The hinged flap of a small table top, two per table, 80 a year. Datum: the hinge pin at mid-length, flap level, x outward, z up.

- Fixed top: edge at x = 0, faces at z = 13.5 and −2.5, 416 mm long; its lower edge is bevelled 45 degrees up to the pin.
- Hinges at y = ±125: plates 32 wide, 1.5 thick, reaching x = 43, flush underneath; 5 mm barrel; 3 x 12 screws at x = 22, 35 and 22, spaced 11 mm.
- Veneer pattern: 124 x 372 mm, 1 mm thick, flush with the face.
- Support wedge: 20 x 55 mm, centred x = 100, y = −7.5, let in 2.5 mm. It must lift at least 3 mm past level, so that a bracket can pass beneath.

The flap hangs when not in use. It must reach at least 117 mm from the pin, with 25 N on its outer edge. Rooms vary from dry to damp.

I start from the pattern: 124 mm of veneer, set 14 mm from the pin and with a 14 mm border beyond it, puts the outer edge at x = 152. A solid mahogany board 16 mm thick can carry that border itself, standing round a routed recess 1 mm deep, so no edging has to be glued on. Between a dry room and a damp one the wood's moisture changes by some 6 points, and flat-sawn mahogany moves about 0.24% for each: 152 x 0.0024 x 6 = 2.2 mm across the board. Veneer with its grain across the board's cannot follow that, and would crack or lift. The board's grain therefore runs along y, and every tile is laid with its grain along y too, the pattern coming from the colours of the woods; I ask the veneer's designer to cut the tiles for that. They still swell unequally, so a risk of fine cracks at the tiles' joints remains.

The joint edge is square, at x = 1. Lifted past level, it meets the top at 4.2 degrees, when the wedge has risen about 7 mm. Its lower corner is bevelled 2.5 mm, so that it clears the top as the flap drops.

A damp room takes up part of that gap. Over the same 6 points the wood swells 1.44%: the 21 mm between the joint edge and the nearest hinge screws grows 0.30 mm, and the top's solid border, screwed 10 mm from its edge, 0.14 mm. A flap fitted dry keeps 0.55 mm of gap, and its wedge still rises 100 x 0.55 / 13.5 = 4.1 mm, more than the 3 mm needed. A joint edge at x = 0.6 would keep only 0.15 mm, and the wedge would rise 1.1 mm.

Underneath are the hinge seats and the wedge's pocket, whose corners are relieved for the cutter. The screw pilots leave 2.5 mm of wood below the veneer. The exposed upper edges are rounded 1.5 mm for hands and sleeves.

The model, in FreeCAD:

```python
"""Leaf. Drawn level, about its hinge pin; the border stands round a recess for the parquetry."""

import FreeCAD as App
import Part
from FreeCAD import Vector

TOP = 416
TOP_T = 16
VENEER = 1  # every tile's grain runs along y, as the board's does
LEAF_W, LEAF_EDGE_R = 152, 1.5
LOZENGE = 124
FIELD = 3 * LOZENGE
CORNER_R = 1.5  # corners of the routed recesses
JOINT_GAP = 1  # between the square edges of top and raised leaf; swelling takes up 0.45 in a damp room
HINGE_W, HINGE_T, HINGE_R, SHORT_PLATE, LONG_PLATE = 32, 1.5, 3, 22, 43
BARREL_D = 5
HINGE_YS = (-125, 125)
LONG_HOLES = [(22, -11), (35, 0), (22, 11)]
SEAT_PLAY, BARREL_SLOT_W, BARREL_SLOT_DEEP = 0.1, 6, 5.5
PIN_H = BARREL_D / 2  # above the top's underside; both edges of the joint are bevelled up to it
FACE_H = TOP_T - PIN_H
GLUE_GAP = 0.2
WEDGE_X, WEDGE_W, WEDGE_YS = 100, 20, (-35, -5, 20)  # from the hinge pin; start of its ramp, start and end of its flat
WEDGE_SUNK = 2.5
WEDGE_L, WEDGE_Y = WEDGE_YS[-1] - WEDGE_YS[0], (WEDGE_YS[0] + WEDGE_YS[-1]) / 2
HINGE_SCREW = (3, 12, 2.1, 3.3)
TIP_ROOM = 0.5


def pilot_depth(screw, through):
    return screw[1] - through + TIP_ROOM


def hinge_holes(holes):
    return [(x, middle + y) for middle in HINGE_YS for x, y in holes]


def block(middle, length, width, height, corner_r=0):
    """Stands on the middle of its base; corner_r rounds the upright edges."""
    box = Part.makeBox(length, width, height, middle - Vector(length / 2, width / 2, 0))
    if not corner_r:
        return box
    upright = [e for e in box.Edges if abs(e.tangentAt(e.FirstParameter).z) > 0.99]
    return box.makeFillet(corner_r, upright)


def barrel_slot(y):
    r, half = BARREL_SLOT_W / 2, HINGE_W / 2
    a = Vector(r, y - half, -PIN_H)
    b = Vector(r, y + half, -PIN_H)
    c = Vector(-r, y + half, -PIN_H)
    d = Vector(-r, y - half, -PIN_H)
    outline = Part.Wire([
        Part.LineSegment(a, b).toShape(),
        Part.Arc(b, Vector(0, y + half + r, -PIN_H), c).toShape(),
        Part.LineSegment(c, d).toShape(),
        Part.Arc(d, Vector(0, y - half - r, -PIN_H), a).toShape(),
    ])
    return Part.Face(outline).extrude(Vector(0, 0, BARREL_SLOT_DEEP))


def hinge_seats(holes):
    """Sinks the two hinges flush in the underside; the pin is the y axis."""
    seats = [
        block(
            Vector((LONG_PLATE - SHORT_PLATE) / 2, y, -PIN_H),
            SHORT_PLATE + LONG_PLATE + 2 * SEAT_PLAY,
            HINGE_W + 2 * SEAT_PLAY,
            HINGE_T,
            HINGE_R,
        )
        for y in HINGE_YS
    ]
    barrels = [barrel_slot(y) for y in HINGE_YS]
    pilots = [
        Part.makeCylinder(HINGE_SCREW[2] / 2, pilot_depth(HINGE_SCREW, HINGE_T), Vector(x, y, HINGE_T - PIN_H))
        for x, y in hinge_holes(holes)
    ]
    return seats[0].multiFuse(seats[1:] + barrels + pilots)


WEDGE_RELIEFS = (WEDGE_W - CORNER_R, WEDGE_L - CORNER_R)  # the cutter runs into the corners of the wedge's seat

wedge_seat = block(
    Vector(WEDGE_X, WEDGE_Y, -PIN_H), WEDGE_W + GLUE_GAP, WEDGE_L + GLUE_GAP, WEDGE_SUNK
).multiFuse([
    Part.makeCylinder(
        CORNER_R,
        WEDGE_SUNK,
        Vector(WEDGE_X + i * WEDGE_RELIEFS[0] / 2, WEDGE_Y + j * WEDGE_RELIEFS[1] / 2, -PIN_H),
    )
    for i in (-1, 1)
    for j in (-1, 1)
])

recess = block(Vector(LEAF_W / 2, 0, FACE_H - VENEER), LOZENGE, FIELD, VENEER, CORNER_R)

profile = Part.makePolygon([
    Vector(JOINT_GAP + PIN_H, -TOP / 2, -PIN_H),
    Vector(LEAF_W, -TOP / 2, -PIN_H),
    Vector(LEAF_W, -TOP / 2, FACE_H),
    Vector(JOINT_GAP, -TOP / 2, FACE_H),
    Vector(JOINT_GAP, -TOP / 2, 0),
    Vector(JOINT_GAP + PIN_H, -TOP / 2, -PIN_H),
])
leaf = Part.Face(profile).extrude(Vector(0, TOP, 0))
outer_edges = [
    e for e in leaf.Edges
    if e.CenterOfMass.z > FACE_H - 0.01 and e.CenterOfMass.x > JOINT_GAP + 0.01
]
leaf = leaf.makeFillet(LEAF_EDGE_R, outer_edges)

result = leaf.cut(wedge_seat).cut(recess).cut(hinge_seats(LONG_HOLES)).removeSplitter()
Part.show(result)
```
